At the tail of a robot's forearm, a cable harness is split up to three motors inside a junction box. This part is the box's base. Positions are sideways from the middle plane and up from the tail pin's axis, in mm.

- The tail's end face is upright, 70 mm behind the pin, with M8 threads at (±83, −28) and (±83, 16).
- A link, 52 mm thick, hangs on the pin in the middle plane. When the arm stretches, it swings out through the plane of this part, up to 10 mm above the pin.
- A hood with a gasket closes the box from behind. It is held by M8 screws at (±110, 20) and (±110, 160).
- Inside: a terminal block on M6 screws at (±92, 100), and an earth screw M5 with a serrated washer at its lug, which bites through paint.
- Cable glands enter from the front: one M32 × 1.5, one M25 × 1.5 and six M16 × 1.5, 34, 27 and 19 mm across flats.
- Coolant mist. 1,000 a year.

A flat plate does all of this, with seven of its screws sealed. I make it from 8 mm S235, laser-cut, chamfered on both sides and painted. At 8 mm the plate takes every thread itself: five turns for the glands, and M8, M6 and M5 for hood, terminal block and earth. No loose nuts are needed inside a box that is full of wires.

The outline is 250 mm wide and 326 mm high. A notch 72 mm wide is open at the bottom and reaches 28 mm above the pin. The link swings through it with 10 mm on each side.

The four holes to the tail are 9 mm, in the two legs beside the notch. They open inside the gasket, and so do the through threads of the terminal block and the earth screw. Left bare, these seven places would let coolant in to the terminals. The tail's threads are blind, so a ring of flange sealant round each of the four holes, between plate and tail, closes those. I take a silicone one, because it also cures on paint. The other three screws go in with a sealing thread-locker; the earth doesn't depend on its thread, since the washer bites into the plate. All glands sit above the terminal block, from 207 mm up, so that wires drop straight to their terminals. The two large ones are 40 mm apart, which leaves a web of 11.6 mm and room for their hexagons. They go in largest first.

The model, in CadQuery:

```python
"""Junction tray, laid flat: x is sideways, to the right as seen from behind, y is up from the tail pin's axis, and z is backward from the tail's end face. UP and DOWN thus mean backward and forward on the robot."""

import cadquery as cq

EDGE = 0.5
LINK_HALF = 26
TRAY_SCREWS = [(y, z) for y in (-83, 83) for z in (-28, 16)]  # a ring of silicone flange sealant lies round each, toward the tail
TRAY_THICK = 8
TUNNEL_HALF = LINK_HALF + 10
TUNNEL_TOP = 28
TRAY = ((-125, -56, 45), (-TUNNEL_HALF, -56, 24), (-TUNNEL_HALF, TUNNEL_TOP, 14), (TUNNEL_HALF, TUNNEL_TOP, 14), (TUNNEL_HALF, -56, 24), (125, -56, 45), (125, 270, 45), (-125, 270, 45))
HOOD_SCREWS = [(y, z) for y in (-110, 110) for z in (20, 160)]
GLANDS = [(-57, 241), (-97, 238), (-66, 207), (-97, 207), *((y, z) for z in (238, 207) for y in (66, 97))]  # harness power and encoders, then power and encoder of J5, J6 and J4
LARGE_GLAND, MIDDLE_GLAND = 32, 25
SMALL_GLAND = 16
TERMINAL_SCREWS = [(-92, 100), (92, 100)]
TRAY_EARTH = (0, 190)  # this screw and the terminal block's go in with a sealing thread-locker

tray = cq.Workplane("XY").polyline([(x, y) for x, y, radius in TRAY]).close().extrude(TRAY_THICK)
for x, y, radius in TRAY:
    tray = tray.edges(cq.selectors.NearestToPointSelector((x, y, TRAY_THICK / 2))).fillet(radius)

result = (
    tray.faces("|Z").edges().chamfer(EDGE)
    .faces(">Z").workplane(origin=(0, 0, 0))
    .pushPoints(TRAY_SCREWS).hole(9)
    .pushPoints(HOOD_SCREWS).hole(8)
    .pushPoints(TERMINAL_SCREWS).hole(6)
    .pushPoints([TRAY_EARTH]).hole(5)
    .pushPoints(GLANDS[:1]).hole(LARGE_GLAND)
    .pushPoints(GLANDS[1:2]).hole(MIDDLE_GLAND)
    .pushPoints(GLANDS[2:]).hole(SMALL_GLAND)
)
```
